This is the load-carrying half of a folding drone arm; a separate cover closes it from above. Datum: hinge axis, x outward, y toward the tail, z = 0 where the arm rides (mm).

- Hinge: 3.5 post. The deck at z −0.1 has three notches 0.5 deep, radius 2.25 to 3.95, floors from 22.7° to 52.3° off the open arm's line and every 120°. The arm folds 105° toward −y and clicks at both ends, where the shell stops its sides: at y 5.2 open, at y −2.6 folded. A 5.0 coil spring round the post, 3.9 long, presses it down with 9 N from z 4.9.
- Motor: 7.0 × 20 can, axis at (44.7, 1.3), shaft face at z −3.7, shaft downward. It needs cooling air.
- Cover: joint at z 2.65, rising to 5.15 between x 30.5 and 37; 1.4 screw at (18.6, 1.3); a barb 1.8 wide at (49.95, 1.3), its catching face at z 7.45.
- Two 0.65 leads run from motor to hinge.

Thrust is 0.30 N; abuse is 10 N at the motor. 200,000 a year.

Bending at the root decides this part: 10 N at 44.7 mm. Up to the joint the channel is only 2.65 mm deep, so the root is 5.2 mm deep at the hinge and 3.85 mm up to x 9. A rib inside the cover carries that on, and a 1.3 mm keel lies beneath the screw. A slot from below thins the thick part, but its walls are not even: 2.65 mm stays on one side of the slot and 3.35 mm beside the screw's hole, against side walls of 1.2 mm. Moulded ABS will sink there, so the mould must be gated into this thick part, where it can be packed.

Three lobes, 0.5 mm high, fit the notches. Their 33° flanks let the hub climb out when the arm is pushed. A cup with a 5.3 mm bore holds the spring.

The bar cranks up by 2.5 mm with the joint. The motor sleeve is then 9.45 mm long; a straight bar would leave 6.95. Three slots cool the motor and split the sleeve's end into fingers, which grip the 7.0 mm can at 6.9 mm. A lip stops it.

A sprung loop at the tip catches the cover's barb. The leads lie one above the other in a 1.1 mm groove.

The model, in CadQuery:

```python
"""Rear right arm."""

import math
import cadquery as cq

SIDES = (1, -1)  # toward +y, toward -y
WALL, SMALL_WALL = 1.1, 1.2  # floors, and side walls
PLAY = 0.1
PILOT_D = 1.1
ARM_LENGTH, ARM_OFFSET, ARM_W, ARM_H, ARM_SEAM = 44.7, 1.3, 7.8, 5.2, 2.65
ARM_IN, ARM_OUT = ARM_OFFSET - ARM_W / 2, ARM_OFFSET + ARM_W / 2
ROOT_R, ROOT_END, HUB_H, POST_D, POST_PLAY = 4.0, 4.6, 1.2, 3.5, 0.2
CRANK_X = (30.5, 37.0)
RISE, ROOT_H, SCREW_X, POD_Z = 2.5, ARM_H, 18.6, -4.3
CUP_D, CUP_BORE, CUP_FLOOR = 7.3, 5.3, 1.0
LOBES, LOBE_R, LOBE_H = 3, (2.4, 3.8), 0.5
LOBE_AT, LOBE_TIP, LOBE_RUN = 30, 20, 14  # degrees: the first lobe from the arm's line, its tip's width, a flank's run
DEEP_H, DEEP_END, SCREW_PAD = 3.85, 9, 5.0
KEEL_W, KEEL_H, KEEL_X = 5.4, 1.3, (-8, -3, 3, 11)  # from the screw
LEAD_D, LEAD_GROOVE_W, LEAD_GRIP = 0.65, 1.1, 0.15  # AWG 28; the two lie one on the other, and the cover squeezes them by LEAD_GRIP
POD_D = 9.45
POD_END_D = 9.2
COLLAR_D = 9.8
POD_LIP = 0.6
POD_SLOT_W, POD_SLOT_H, POD_SLOT_ANGLES = 1.8, 4.9, (15, 105, -75)
CLIP_IN = 4.95
CLIP_T = 1.05
CLIP_W = 4.8
CLIP_WINDOW = 2.2
CLIP_CATCH = 2.5
CLIP_H = 3.7
CLIP_FOOT = 0.95
CLIP_GAP = 0.3
CLIP_ROUND = 0.9
MOTOR_D = 7.0
MOTOR_PRESS = 0.1


def oblong(xs, ys):
    (x0, x1), (y0, y1) = sorted(xs), sorted(ys)
    return [(x0, y0), (x1, y0), (x1, y1), (x0, y1)]


def about(centre, size):
    return (centre - size / 2, centre + size / 2)


def inset(points, by):
    """The anticlockwise outline with each side moved inward."""
    moved = []
    for before, here, after in zip(points[-1:] + points[:-1], points, points[1:] + points[:1]):
        a, b = ((cq.Vector(q) - cq.Vector(p)).normalized() for p, q in ((before, here), (here, after)))
        scale = by / (1 + a.dot(b))
        moved.append((here[0] - (a.y + b.y) * scale, here[1] + (a.x + b.x) * scale))
    return moved


def turned(point, angle, origin=(0, 0)):
    c, s = math.cos(math.radians(angle)), math.sin(math.radians(angle))
    return (origin[0] + c * point[0] - s * point[1], origin[1] + s * point[0] + c * point[1])


def lean(height, draft):
    return abs(height) * math.tan(math.radians(draft))


def layers(levels):
    """A ruled loft through outlines, given by height."""
    wires = [cq.Wire.makePolygon([(x, y, z) for x, y in points], close=True) for z, points in levels.items()]
    return cq.Workplane(obj=cq.Solid.makeLoft(wires, True))


def prism(points, z0, z1, draft=0):
    """An outline on z0, drawn to z1; it narrows on the way by the draft."""
    if draft:
        return layers({z0: points, z1: inset(points, lean(z1 - z0, draft))})
    return cq.Workplane("XY", origin=(0, 0, z0)).polyline(points).close().extrude(z1 - z0)


def block(xs, ys, zs, draft=0):
    return prism(oblong(xs, ys), *zs, draft)


def spun(profile, at=(0, 0)):
    """A profile (r, z), revolved about the vertical through a point."""
    return cq.Workplane("XZ", origin=(*at, 0)).polyline(profile).close().revolve(360, (0, 0, 0), (0, 1, 0))


def post(at, d, z0, z1, draft=0):
    """A round boss or hole of d on z0; it narrows toward z1 by the draft."""
    return spun([(0, z0), (d / 2, z0), (d / 2 - lean(z1 - z0, draft), z1), (0, z1)], at)


def pilot(at, z0, z1):
    """A cored hole for a tapping screw, with its lead-in on z0."""
    step = math.copysign(0.2, z1 - z0)
    return spun([(0, z0), (PILOT_D / 2 + 0.2, z0), (PILOT_D / 2, z0 + step), (PILOT_D / 2 - 0.035, z1), (0, z1)], at)


def cam_tooth(radii, angles, z):
    """A lobe of the detent, between two angles at its tip; z is its root. Its flanks are radial, like a screw's."""
    wires = []
    for height, more, wider in ((z - LOBE_H, 0, 0), (z - LOBE_H / 2, LOBE_RUN / 2, 0.03), (z, LOBE_RUN, 0.06)):
        arc = [angles[0] - more + (angles[1] - angles[0] + 2 * more) * k / 2 for k in range(3)]
        inner, outer = ([turned((r, 0), angle) for angle in arc] for r in (radii[0] - wider, radii[1] + wider))
        wires.append(
            cq.Workplane("XY", origin=(0, 0, height))
            .moveTo(*inner[0])
            .lineTo(*outer[0])
            .threePointArc(outer[1], outer[2])
            .lineTo(*inner[2])
            .threePointArc(inner[1], inner[0])
            .close()
            .val()
        )
    return cq.Workplane(obj=cq.Solid.makeLoft(wires, True))


def band(xs, ys, zs):
    """A strip of the arm between two heights; it follows the crank in two arcs."""
    (x0, x1), (z0, z1), (start, end) = xs, zs, CRANK_X
    knee = (start + end) / 2
    return (
        cq.Workplane("XZ", origin=(0, ys[1], 0))
        .moveTo(x0, z0)
        .lineTo(start, z0)
        .tangentArcPoint((knee, z0 + RISE / 2), relative=False)
        .tangentArcPoint((end, z0 + RISE), relative=False)
        .lineTo(x1, z0 + RISE)
        .lineTo(x1, z1 + RISE)
        .lineTo(end, z1 + RISE)
        .tangentArcPoint((knee, z1 + RISE / 2), relative=False)
        .tangentArcPoint((start, z1), relative=False)
        .lineTo(x0, z1)
        .close()
        .extrude(ys[1] - ys[0])
    )


def beam(x0, zs):
    """The arm's bar from x0 to the pod, with round edges on its lower side."""

    def is_outer(edge):
        c = edge.Center()
        level = zs[0] + RISE * min(max((c.x - CRANK_X[0]) / (CRANK_X[1] - CRANK_X[0]), 0), 1)
        return abs(c.y - ARM_OFFSET) > 1 and abs(c.z - level) < 0.5

    return band((x0, ARM_LENGTH), (ARM_IN, ARM_OUT), zs).edges().filter(is_outer).fillet(0.5)


POD = (ARM_LENGTH, ARM_OFFSET)
CHANNEL = (ARM_IN + SMALL_WALL, ARM_OUT - SMALL_WALL)
LEAD_GROOVE = (CHANNEL[1] - LEAD_GROOVE_W, CHANNEL[1])
LEAD_MOUTH = [(2.6, CHANNEL[1]), (2.6, 6), (-6, 6), (-6, -5.2), (-3, -5.2), (0, 0), (2.6, 2)]

low, seam = POD_Z, ARM_SEAM + RISE
screw = (SCREW_X, ARM_OFFSET)

# hinge root, open on one side for the motor's leads
root = [(0.5, 0.1 - ROOT_R), (3.2, 0.3 - ROOT_R), (4.3, ARM_IN), (ROOT_END, ARM_IN), (ROOT_END, ARM_OUT), (3.4, ARM_OUT), (-1.2, 3.7)]
body = (
    post((0, 0), 2 * ROOT_R, 0, ROOT_H, 1)
    .union(prism(root, 0, ROOT_H, 1))
    .union(beam(ROOT_END, (0, ARM_SEAM)))
    .union(block((ROOT_END - 1, ROOT_END), (ARM_IN + 0.05, ARM_OUT - 0.05), (0, ARM_SEAM)))
    .union(block((ROOT_END - 1, DEEP_END - PLAY), (ARM_IN, ARM_OUT), (ARM_SEAM, DEEP_H), 1))
    .union(block((ROOT_END, screw[0] - SCREW_PAD / 2 - PLAY), (CHANNEL[0] + PLAY, LEAD_GROOVE[0]), (ARM_SEAM, DEEP_H)))  # rib within the cover
    .cut(prism(LEAD_MOUTH, HUB_H, ARM_H + 0.1, -1))
    .cut(block((2, screw[0]), LEAD_GROOVE, (WALL, ARM_H + 0.1), -0.55))
    .cut(band((screw[0] + 2, ARM_LENGTH), CHANNEL, (WALL, ARM_SEAM + 0.1)))
    .cut(block((screw[0], screw[0] + 2), LEAD_GROOVE, (ARM_SEAM - 2 * LEAD_D + LEAD_GRIP, ARM_SEAM)))  # ledge on which the cover grips the leads
)

# spring cup, bore and detent lobes
bore = (POST_D + POST_PLAY) / 2
body = (
    body.union(post((0, 0), CUP_D, HUB_H, ROOT_H, 0.55))
    .cut(post((0, 0), CUP_BORE, CUP_FLOOR, ARM_H + 0.1, -0.55))
    .cut(spun([(0, 0), (bore + 0.3, 0), (bore, 0.3), (bore, CUP_FLOOR), (0, CUP_FLOOR)]))
)
for k in range(LOBES):
    body = body.union(cam_tooth(LOBE_R, about(LOBE_AT + k * 360 / LOBES, LOBE_TIP), 0))

# keel, and the boss for the cover's screw
xs = [screw[0] + x for x in KEEL_X]
keel = layers({0: oblong((xs[0], xs[3]), about(ARM_OFFSET, KEEL_W)), -KEEL_H: oblong(xs[1:3], about(ARM_OFFSET, KEEL_W - 0.8))})
# a slot from below (-z) thins the deep part
coring = block((ROOT_END + 0.8, screw[0] - SCREW_PAD / 2 - WALL), about(ARM_OFFSET / 2, SMALL_WALL), (-KEEL_H, DEEP_H - WALL), 0.55)
body = body.union(keel).cut(coring).union(post(screw, 3.8, 0, -1.6, 20)).cut(pilot(screw, ARM_SEAM, -0.7))

# motor sleeve
sleeve = [
    (0, low),
    (POD_END_D / 2 - 0.7, low),
    (POD_END_D / 2, low + 0.7),
    (POD_D / 2, RISE),
    (COLLAR_D / 2 - 0.05, RISE),
    (COLLAR_D / 2, seam),
    (0, seam),
]
seat, floor, lip = (MOTOR_D - MOTOR_PRESS) / 2, low + POD_LIP, MOTOR_D / 2 - 0.7
motor = [
    (0, low),
    (lip, low),
    (lip, floor),
    (seat, floor),
    (seat, floor + 2),
    (seat + 0.08, floor + 2.6),
    (seat + 0.18, seam - 0.3),
    (seat + 0.43, seam),
    (0, seam),
]
body = body.union(spun(sleeve, POD)).cut(spun(motor, POD))

# the cooling slots at the end of the pod
for angle in POD_SLOT_ANGLES:
    outline = oblong((MOTOR_D / 2 - 1, COLLAR_D / 2 + 0.3), about(0, POD_SLOT_W))
    body = body.cut(prism([turned(p, angle, POD) for p in outline], low - 0.1, low + POD_SLOT_H, 1.5))

# loop that catches the cover's barb; its legs spring from the foot of the collar
clip = (ARM_LENGTH + CLIP_IN, ARM_LENGTH + CLIP_IN + CLIP_T)
clip_ys = about(ARM_OFFSET, CLIP_W)
body = body.cut(block((clip[0] - CLIP_GAP, clip[0]), clip_ys, (RISE + CLIP_FOOT, seam)))
for side in SIDES:
    ys = (ARM_OFFSET + side * CLIP_WINDOW / 2, ARM_OFFSET + side * CLIP_W / 2)
    body = (
        body.union(block((ARM_LENGTH + 3.9, clip[1]), ys, (RISE, RISE + CLIP_FOOT)))
        .union(block(clip, ys, (RISE + CLIP_FOOT, seam)))
        .union(block(clip, ys, (seam, seam + CLIP_CATCH + 0.2), 0.55))
    )
bridge = block(clip, clip_ys, (seam + CLIP_CATCH, seam + CLIP_H)).edges("|X and >Z").fillet(CLIP_ROUND)
lead_in = (
    cq.Workplane("XZ", origin=(0, clip_ys[1], 0))
    .polyline([(clip[0], seam + CLIP_H - 0.5), (clip[0] + 0.35, seam + CLIP_H), (clip[0], seam + CLIP_H)])
    .close()
    .extrude(CLIP_W)
)
result = body.union(bridge).cut(lead_in)
```
